Right wall of a welded outdoor robot hull, 200 a year. Datum: robot's middle, floor; (y,z), y rearward; outer face 164 mm from the middle.

Floor sheet: z 140, y -381 to 455, with a vertical tail and a nose wall rising forward at 55°. Cover skins: z 402 from y -55 to 262, then falling 15.5° forward, 35° rearward. Covers need seats 5 mm under the skin, reaching in to x 140; the end walls supply the last 26 mm (nose) and 20 mm (tail).

M5 cover screws at x 152, along front/deck/rear from the deck's edges: 14,208,402/33,284/20,112,204. Sideways, 16 mm under the skin: 188,412/44,273/66,190. All M5 and M10 screws enter nuts welded to the wall's inside. Payload necks 12.9 mm: x 149, y -40,80; 295 N each.

Outside plate, 1.8 kN pull: M10 at (-258,158),(-205,222),(-160,158),(-100,158),(-105,268),(20,285),(25,158),(115,160),(155,275),(350,205); 10 mm dowels (-150,205),(325,180).

Clear: Ø45 (-200,174); Ø35 (-163.6,258.2),(-35.7,241.0),(85.7,241.0),(92,318); Ø23 (311.4,204.3),(287.8,157.9); Ø10 (163,217),(169,179); motor Ø96 (237.4,212.8).

The wall has to close the hull, seat three covers and pass everything that the outside plate carries. I make it from one 3 mm sheet of stainless 304, which welds to the floor and stands wet use. It is laser-cut, and three ledges are bent inward at 4 mm inside radius to form the cover seats. They follow the three slopes and butt at the corners, where they are welded. An ear at each end closes the corner with the end walls.

The M5 holes are 5.5 mm and the M10 holes 11 mm. Holes for heads and washers are 2 mm over size, and the motor's is 99 mm, so the wall never decides where those parts sit. The dowels do that for the plate: one enters a 10.3 mm hole, the other a slot 14 mm long, which allows for error in their spacing.

The ledge holes for cover screws and payload necks lie close to the bends. The six sideways M5 holes lie closer still, with their edges 1.25 mm from the bends. They are all drilled after bending, since bending would pull them out of shape.

The part in build123d (millimetres):

```python
"""Right side. Program x is the brief's y, and program y is its z; the outer face lies at program z = 0 and the ledges point to +z."""

from functools import cache
from math import cos, radians, sin, tan
from build123d import *

def polar(length, angle):
    return Vector(length * cos(radians(angle)), length * sin(radians(angle)))


HULL_X, WALL, WALL_R = 164, 3, 4
COVER = 2
GASKET_GAP = 3
SEAT = COVER + GASKET_GAP
BELLY_Z, DECK_Z, DECK_FRONT, DECK_REAR = 140, 402, -55, 262
GLACIS_SLOPE = 15.5
GLACIS_LENGTH = 445
NOSE_SLOPE = 55
REAR_SLOPE = 35
TAIL_Y = 455
LEDGE_X = 140
LEDGE = 16
LEDGE_RELIEF = 2
NOSE_TURN, TAIL_TURN = 180 - NOSE_SLOPE - GLACIS_SLOPE, 90 - REAR_SLOPE
SEAM = 0.5
SCREW_X, SCREW_DROP = 152, 16
GLACIS_SCREWS = (14, 208, 402)
GLACIS_SIDE_SCREWS = (188, 412)
DECK_SCREWS, DECK_SIDE_SCREWS = (33, 284), (44, 273)
REAR_SCREWS, REAR_SIDE_SCREWS = (20, 112, 204), (66, 190)
DECK_LENGTH = DECK_REAR - DECK_FRONT
PAYLOAD_X, PAYLOAD_Y, PAYLOAD_STEP = 149, 20, 60  # four M8 points about the chassis' centre of mass, for the payload and for lifting eyes
PAYLOAD_NECK = 13
NOSE = Vector(DECK_FRONT, DECK_Z) + polar(GLACIS_LENGTH, 180 + GLACIS_SLOPE)


def facet(start, normal):
    """An outer face of the hull: x runs across, z points out."""
    n = polar(1, normal)
    return Plane((0, start.X, start.Y), x_dir=(1, 0, 0), z_dir=(0, n.X, n.Y))


GLACIS = facet(Vector(DECK_FRONT, DECK_Z), 90 + GLACIS_SLOPE)
DECK = facet(Vector(DECK_FRONT + DECK_LENGTH / 2, DECK_Z), 90)
REAR = facet(Vector(DECK_REAR, DECK_Z), 90 - REAR_SLOPE)
CHIN = facet(NOSE, 270 - NOSE_SLOPE)
BELLY = facet(Vector(0, BELLY_Z), 270)
TAIL = facet(Vector(TAIL_Y, 0), 0)
TOP = Vector(92, 318)
ROCKER = Vector(-200, 174)
ROCKER_EYE, ROCKER_SHOCK_SLOPE = Vector(-312, 236), 8.5
MIDDLE_Y, BOGIE_STEP, BOGIE_Z = 25, 112, 72
EYE_UP = 28
SHOCK_LEAN = 20
STUB_WASHER, ROCKER_WASHER, STAY_WASHER = (13, 35, 5), (17, 45, 6), (8.4, 23, 4)  # DIN 6340
SHOCK_L = 150
POSTS = (Vector(163, 217), Vector(169, 179))
SPROCKET, CASE_SLOPE = Vector(392, 134), 27
CENTRES = 173.5
DRIVE = SPROCKET + polar(CENTRES, 180 - CASE_SLOPE)
CASE = (DRIVE + SPROCKET) / 2
STAYS = ((-17, 26), (-17, -26))
MOTOR_D = 96
FRAME_TOE = Vector(-258, 158)
FRAME_BOLTS = (FRAME_TOE, *map(Vector, ((-205, 222), (-160, 158), (-100, 158), (-105, 268), (20, 285), (25, 158), (115, 160), (155, 275), (350, 205))))
DOWELS = (Vector(-150, 205), Vector(325, 180))
DOWEL_D = 10
CLEAR = {3: 3.4, 4: 4.5, 5: 5.5, 6: 6.6, 8: 9, 10: 11, 12: 13.5}


def holes(d, places):
    """Through holes along z."""
    with Locations(*places):
        Cylinder(d / 2, 1000, mode=Mode.SUBTRACT)


def fold(plane, a, b, t, r, angle, length):
    """Bends a flange from the edge a-b of a sheet whose underside is plane; the flange lies to the left of a-b, and a positive angle bends it up.
    Gives the flange's own underside: x along the bend from its middle, y outward."""
    a, b = plane.from_local_coords(a), plane.from_local_coords(b)
    along = (b - a).normalized()
    out = plane.z_dir.cross(along)
    way, centre = (1, Vector(0, t + r)) if angle > 0 else (-1, Vector(0, -r))
    begin, end, run = -90 * way, -90 * way + angle, polar(length, angle)
    with BuildSketch() as section:
        with BuildLine():
            CenterArc(centre, r, begin, angle)
            CenterArc(centre, r + t, begin, angle)
            Line((0, 0), (0, t))
            Polyline(centre + polar(r, end), centre + polar(r, end) + run, centre + polar(r + t, end) + run, centre + polar(r + t, end))
        make_face()
    across = Plane(a, x_dir=out, z_dir=along)
    extrude(across * section.sketch, (b - a).length, dir=along)
    root = across.from_local_coords(centre + polar(r + t * (angle > 0), end)) + (b - a) / 2
    return Plane(root, x_dir=along, z_dir=plane.z_dir * cos(radians(angle)) - out * sin(radians(angle)))


def both(x, ys):
    return [(side * x, y) for side in (-1, 1) for y in ys]


def corner(first, depth, second, second_depth):
    """Where two facets meet in the side view, each taken so deep under the skin."""
    (n, d), (m, e) = [(f.z_dir, f.z_dir.dot(f.origin) - k) for f, k in ((first, depth), (second, second_depth))]
    det = n.Y * m.Z - n.Z * m.Y
    return Vector((d * m.Z - e * n.Z) / det, (n.Y * e - m.Y * d) / det)


def station(plane, place):
    """How far along a facet a place of the side view lies."""
    return plane.to_local_coords(Vector(0, place.X, place.Y)).Y


def beneath(plane, along, depth):
    """The place in the side view that lies so far along a facet and so deep under it."""
    p = plane.from_local_coords((0, along, -depth))
    return Vector(p.Y, p.Z)


def setback(angle, t=WALL, r=WALL_R):
    return (r + t) * tan(radians(angle / 2))


def in_case(along, across):
    return CASE + polar(along, -CASE_SLOPE) + polar(across, 90 - CASE_SLOPE)


def shock_top(eye, angle):
    return eye + polar(SHOCK_L, angle)


BOGIE = {end: Vector(MIDDLE_Y + end * BOGIE_STEP, BOGIE_Z) for end in (-1, 1)}
ARM_EYE = {end: BOGIE[end] + Vector(0, EYE_UP) for end in (-1, 1)}
ARM_TOP = {end: shock_top(ARM_EYE[end], 90 + end * SHOCK_LEAN) for end in (-1, 1)}
ROCKER_TOP = shock_top(ROCKER_EYE, ROCKER_SHOCK_SLOPE)
WALL_STUBS = (ROCKER_TOP, ARM_TOP[-1], ARM_TOP[1], TOP)
STAY_PLACES = [in_case(*stay) for stay in STAYS]
GLACIS_HOLES = both(SCREW_X, [-s for s in GLACIS_SCREWS])
DECK_HOLES = both(SCREW_X, [s - DECK_LENGTH / 2 for s in DECK_SCREWS])
REAR_HOLES = both(SCREW_X, REAR_SCREWS)
COVERS = ((GLACIS, GLACIS_HOLES, [-s for s in GLACIS_SIDE_SCREWS]), (DECK, DECK_HOLES, [s - DECK_LENGTH / 2 for s in DECK_SIDE_SCREWS]), (REAR, REAR_HOLES, REAR_SIDE_SCREWS))
PAYLOAD_HOLES = both(PAYLOAD_X, [PAYLOAD_Y + k * PAYLOAD_STEP - DECK.origin.Y for k in (-1, 1)])
TUB_TIP, TUB_TOP = corner(CHIN, COVER, GLACIS, SEAT), corner(TAIL, 0, REAR, SEAT)


@cache
def make_left_side():
    """The side wall, drawn in the side view with its outer face at z = 0. Three ledges for the covers are bent inward;
    they butt against each other and against the tub's, and an ear at each end closes the tub's corner."""
    deep, ear, width = SEAT + WALL + WALL_R, SEAT + WALL / 2, HULL_X - LEDGE_X - WALL - WALL_R
    front = station(GLACIS, TUB_TIP) + setback(NOSE_TURN) + LEDGE + SEAM
    rear = station(REAR, TUB_TOP) - setback(TAIL_TURN) - LEDGE - SEAM
    chin, heel, tips = corner(CHIN, COVER, BELLY, 0), corner(BELLY, 0, TAIL, 0), [corner(CHIN, COVER, GLACIS, ear), corner(REAR, ear, TAIL, 0)]
    ridge = [beneath(GLACIS, front, deep), corner(GLACIS, deep, DECK, deep), corner(DECK, deep, REAR, deep), beneath(REAR, rear, deep)]
    mitres = [WALL_R * tan(radians(angle / 2)) for angle in (0, GLACIS_SLOPE, REAR_SLOPE, 0)]
    with BuildPart() as part:
        inner = Plane.XY.offset(-WALL)
        with BuildSketch(inner) as outline:
            Polygon(chin, heel, tips[1], *[beneath(REAR, rear + LEDGE_RELIEF, k) for k in (ear, deep)], ridge[2], ridge[1],
                    *[beneath(GLACIS, front - LEDGE_RELIEF, k) for k in (deep, ear)], tips[0], align=None)
            fillet(outline.vertices().group_by(Axis.Y)[0], WALL + WALL_R)
            fillet([outline.vertices().sort_by_distance(tip)[0] for tip in tips], WALL_R)
        extrude(amount=WALL)
        for a, b, start, stop, before, after in zip(ridge, ridge[1:], (0, SEAM, SEAM), (SEAM, SEAM, 0), mitres, mitres[1:]):
            way = (b - a).normalized()
            ledge = fold(inner, a + way * start, b - way * stop, WALL, WALL_R, -90, width)
            with BuildSketch(ledge):
                with Locations(((after - before) / 2, width / 2)):
                    Rectangle((b - a).length - start - stop + before + after, width)
            extrude(amount=WALL)
        holes(CLEAR[10], FRAME_BOLTS)
        for head, spots in ((ROCKER_WASHER[1], [ROCKER]), (STUB_WASHER[1], WALL_STUBS), (STAY_WASHER[1], STAY_PLACES), (10, POSTS)):
            holes(head + 2, spots)  # the screws of the frame plate's own parts pass with their heads
        holes(MOTOR_D + 3, [DRIVE])
        holes(DOWEL_D + 0.3, DOWELS[1:])
        with BuildSketch(inner):
            with Locations(DOWELS[0]):
                SlotOverall(DOWEL_D + 4, DOWEL_D + 0.3)
        extrude(amount=WALL, mode=Mode.SUBTRACT)
        for plane, tops, d in [(plane, tops, CLEAR[5]) for plane, tops, _ in COVERS] + [(DECK, PAYLOAD_HOLES, PAYLOAD_NECK)]:
            with Locations(*[Plane.YZ.location.inverse() * Pos(-HULL_X, 0, 0) * plane.location * Pos(x, y, -SEAT - WALL / 2) for x, y in tops if x > 0]):
                Cylinder(d / 2, WALL + 1, mode=Mode.SUBTRACT)
        for plane, _, sides in COVERS:
            with Locations(*[beneath(plane, y, SCREW_DROP) - Vector(0, 0, WALL / 2) for y in sides]):
                Cylinder(CLEAR[5] / 2, WALL + 1, mode=Mode.SUBTRACT)
    return part.part


@cache
def make_right_side():
    with BuildPart() as part:
        add(mirror(make_left_side(), Plane.XY, mode=Mode.PRIVATE))
    return part.part


result = make_right_side()
```
